We need the cross member that carries the pivot of a hand truck's swing-out rear leg, one in each side of the frame. It is welded between two upright steel rails, 25 mm in diameter, with their axes 190 mm apart. A 12 mm rod passes through it, square to the plane of the rails, with its axis 135 mm behind the front rail's axis. The rod must still turn freely after the frame has been powder coated, about 0.08 mm thick.

With the leg out, each rung takes up to 1,100 N from the rod, pointing up and forward at 38 degrees to the rails. Check it at 1.5 times that. Don't stand proud of the rails on either side, because washers and the leg run there. Quantity: 4,000 a year.

The load's part along the rails is 1,100 x cos 38° = 867 N, and it acts 55 mm from the rear rail. Taken as a simple beam, that gives 867 x 135 x 55 / 190 = 34 Nm at the rod.

I use S355 tube, 20 mm across with a 2 mm wall. It stays 2.5 mm inside the rails on each side. The rod's hole goes through the side walls, close to the neutral axis for this load, so the section keeps most of its strength: about 87 MPa, or 130 at 1.5 times.

The hole is 12.5 mm. The coat takes 0.16 mm of that, and the rod still has about 0.3 mm of play. Both ends are coped to the 25 mm rails, so the tube sits against them all round, with no gap for the MIG weld to bridge. It is sawn, coped and drilled from stock tube, and coated with the frame.

The part in FreeCAD (millimetres):

```python
"""Leg rung. The origin is midway between the rails' axes, and x points to the rear: the front rail's axis is at x = -95."""

import FreeCAD as App
import Part
from FreeCAD import Vector

RAIL_D = 25
DEPTH = 190
RUNG_D = 20
RUNG_WALL = 2
LEG_PIVOT = (135, 750)
ROD_HOLE = 12.5


def coped_tube(d, wall, span, cope_d):
    """A tube along x between two others that stand along z, span apart."""
    rear_cope = Part.makeCylinder(cope_d / 2, 2 * d, Vector(span / 2, 0, -d))
    front_cope = rear_cope.rotated(Vector(0, 0, 0), Vector(0, 0, 1), 180)
    start = Vector(-span / 2, 0, 0)
    along = Vector(1, 0, 0)
    outer = Part.makeCylinder(d / 2, span, start, along)
    bore = Part.makeCylinder(d / 2 - wall, span, start, along)
    return outer.cut(bore).cut(rear_cope).cut(front_cope)


pivot_y = LEG_PIVOT[0]

rod_hole = Part.makeCylinder(
    ROD_HOLE / 2, 2 * RUNG_D, Vector(pivot_y - DEPTH / 2, -RUNG_D, 0), Vector(0, 1, 0)
)

result = coped_tube(RUNG_D, RUNG_WALL, DEPTH, RAIL_D).cut(rod_hole)
Part.show(result)
```
